- One ring at each end of a servo rotor takes the weights that balance it at 3000 rpm.
- Datum: the end face of the rotor's sheet pack, and the shaft axis.
- Shaft: ground steel seat of 22.02 mm, which the ring shares with the pack. The ring is pushed along it and must never slip.
- At the front a shaft collar stands 5 mm from the pack, and the ring fills that space. The rear ring has the same length.
- Pack: 46 mm across, with strong magnets on its outside that end level with its face.
- Coil supports surround the ring at 54.6 mm diameter.
- The rotor warms by up to 100 K.
- 6,000 a year, two a motor.

A steel ring here would draw flux from the ends of the magnets, so the ring must be non-magnetic. Brass C360 is, and it turns and drills easily from thick tube.

Brass grows more than the steel shaft: 22 × 8.5×10⁻⁶ × 100 = 0.019 mm at the hottest. The bore is therefore 21.97 mm on the 22.02 mm seat. The 0.05 mm of interference keeps about 0.03 mm when hot. The fit lies in the ring's bore, because the pack needs the same ground diameter.

The outside matches the pack at 46 mm, which puts the weights far out and still leaves 4 mm to the coil supports. Eight 4 mm holes on a 37 mm circle offer a place for a weight every 45 degrees. They leave 2.5 mm of metal to the rim and over 5 mm to the bore. The edges have 0.5 mm chamfers, and the one in the bore leads the ring onto its seat.

The part in build123d (millimetres):

```python
"""Balance ring."""

from build123d import *

LEAD_IN = 0.5
ROTOR_BORE_D = 22
ROTOR_FIT = 0.02
RING_D, RING_T, RING_HOLE_D, RING_PCD, RING_HOLES = 46, 5, 4, 37, 8
RING_FIT = 0.05  # the brass rings stay tight when hot; they share the pack's ground seat, so the fit lies in their bore
RING_BORE_D = ROTOR_BORE_D + ROTOR_FIT - RING_FIT
UP = (Align.CENTER, Align.CENTER, Align.MIN)

with BuildPart() as ring:
    Cylinder(RING_D / 2, RING_T, align=UP)
    Hole(RING_BORE_D / 2)
    chamfer(ring.edges().filter_by(GeomType.CIRCLE), LEAD_IN)
    with PolarLocations(RING_PCD / 2, RING_HOLES):  # for the balancing weights
        Hole(RING_HOLE_D / 2)

result = ring.part
```
